- Drives a plastic cam drum from a small motor pinion, half a turn each way.
- Heights in mm from the face on which the gear sits.
- Pinion: stainless, 12 teeth, module 0.8, 20°, shift +0.3, from 8.2 to 13.0. Centres 27.2 apart.
- Screw heads under the motor plate come down to 13.1.
- Drum: spigot 9.95 across; seat 28 across, with a 0.76 vane clamped between. M3 threads on a 19 circle at 0, 120 and 240°. A 3 mm dowel at 180° must turn the drum and time it.
- Torque: 182 N mm.
- Teeth run in a film of cleanroom grease, 10 to 40 °C.
- Quantity: 400 a year.

Centres of 27.2 mm at module 0.8 make 68 teeth in all, so this gear has 56. It takes a shift of -0.3 to balance the pinion's. Each tooth carries only 182 / 22.4 = 8 N. Aluminium is strong enough and light; 7075-T6 is chosen because it is harder than the common grades, and the teeth run bare against steel.

Hub, rim and bore are turned in one chucking, and the teeth are hobbed on that bore. The rim is 4 mm wide, within the pinion's 4.8 mm. It sits at the top of a 28 mm hub, 12.2 mm high, so the hob runs out freely below it and 0.9 mm remains under the screw heads above.

Counterbores 4.2 mm deep sink the M3 heads and their spring washers below the top face. The dowel's hole is 0.02 mm undersize for a press fit, so the dowel carries the torque and the screws only clamp.

The model, in FreeCAD:

```python
"""Gear."""

import math

import FreeCAD as App
import Part
from FreeCAD import Vector


def polar(r, angle):
    return Vector(r * math.cos(math.radians(angle)), r * math.sin(math.radians(angle)), 0)


M3_CLEAR = 3.4
PLATE_T = 2.28
FLAG_T = 0.76
DOWEL_D = 3
PRESS = 0.02
HOUSING_H = 65
BEAM_Z = 49.4
HUB_D = 28
HUB_PCD = 19
HUB_HOLES = [polar(HUB_PCD / 2, a) for a in (0, 120, 240)]
KEY_AT = polar(HUB_PCD / 2, 180)
PLATE_TOP = HOUSING_H + PLATE_T
SHAFT_L = 10.5
FLAT_L = 6
MODULE = 0.8
PRESSURE = 20
SHIFT = 0.3
BACKLASH = 0.06
GEAR_TEETH = 56
PINION_W = 4.8
PINION_Z = PLATE_TOP - SHAFT_L + FLAT_L - PINION_W  # it seats against the end of the flat
GEAR_W, GEAR_BORE, GEAR_Z = 4, 10, BEAM_Z + FLAG_T / 2
GEAR_H = PINION_Z + GEAR_W - GEAR_Z
GEAR_SINK_D, GEAR_SINK = 6.6, 4.2  # counterbores for screw and spring washer


def toothed(teeth, shift):
    """Outline of an involute spur gear, with a tooth on +x."""
    alpha, pitch = math.radians(PRESSURE), MODULE * teeth / 2
    base = pitch * math.cos(alpha)
    tip, root = pitch + MODULE * (1 + shift), pitch - MODULE * (1.25 - shift)
    start = max(base, root)

    def half(r):
        roll = math.acos(min(1, base / r))
        return math.degrees(
            (math.pi / 2 + 2 * shift * math.tan(alpha) - BACKLASH / MODULE) / teeth
            + math.tan(alpha) - alpha - math.tan(roll) + roll
        )

    def arc(r, a, b):
        return Part.Arc(polar(r, a), polar(r, (a + b) / 2), polar(r, b)).toShape()

    def flank(points):
        curve = Part.BSplineCurve()
        curve.interpolate(points)
        return curve.toShape()

    radii = [start + (tip - start) * k for k in (0, 0.15, 0.4, 0.7, 1)]
    edges = []
    for n in range(teeth):
        a, b = n * 360 / teeth, (n + 1) * 360 / teeth
        if root < base:
            edges.append(Part.makeLine(polar(root, a - half(base)), polar(base, a - half(base))))
        edges.append(flank([polar(r, a - half(r)) for r in radii]))
        edges.append(arc(tip, a - half(tip), a + half(tip)))
        edges.append(flank([polar(r, a + half(r)) for r in reversed(radii)]))
        if root < base:
            edges.append(Part.makeLine(polar(base, a + half(base)), polar(root, a + half(base))))
        edges.append(arc(root, a + half(root), b - half(root)))
    return Part.Face(Part.Wire(edges))


outline = toothed(GEAR_TEETH, -SHIFT).translated(Vector(0, 0, GEAR_H - GEAR_W))
gear = outline.extrude(Vector(0, 0, GEAR_W))
gear = gear.fuse(Part.makeCylinder(HUB_D / 2, GEAR_H)).removeSplitter()

gear = gear.cut(Part.makeCylinder(GEAR_BORE / 2, GEAR_H))
for at in HUB_HOLES:
    gear = gear.cut(Part.makeCylinder(M3_CLEAR / 2, GEAR_H, at))
    gear = gear.cut(Part.makeCylinder(GEAR_SINK_D / 2, GEAR_SINK, at + Vector(0, 0, GEAR_H - GEAR_SINK)))
gear = gear.cut(Part.makeCylinder((DOWEL_D - PRESS) / 2, GEAR_H, KEY_AT))

result = gear
Part.show(result)
```
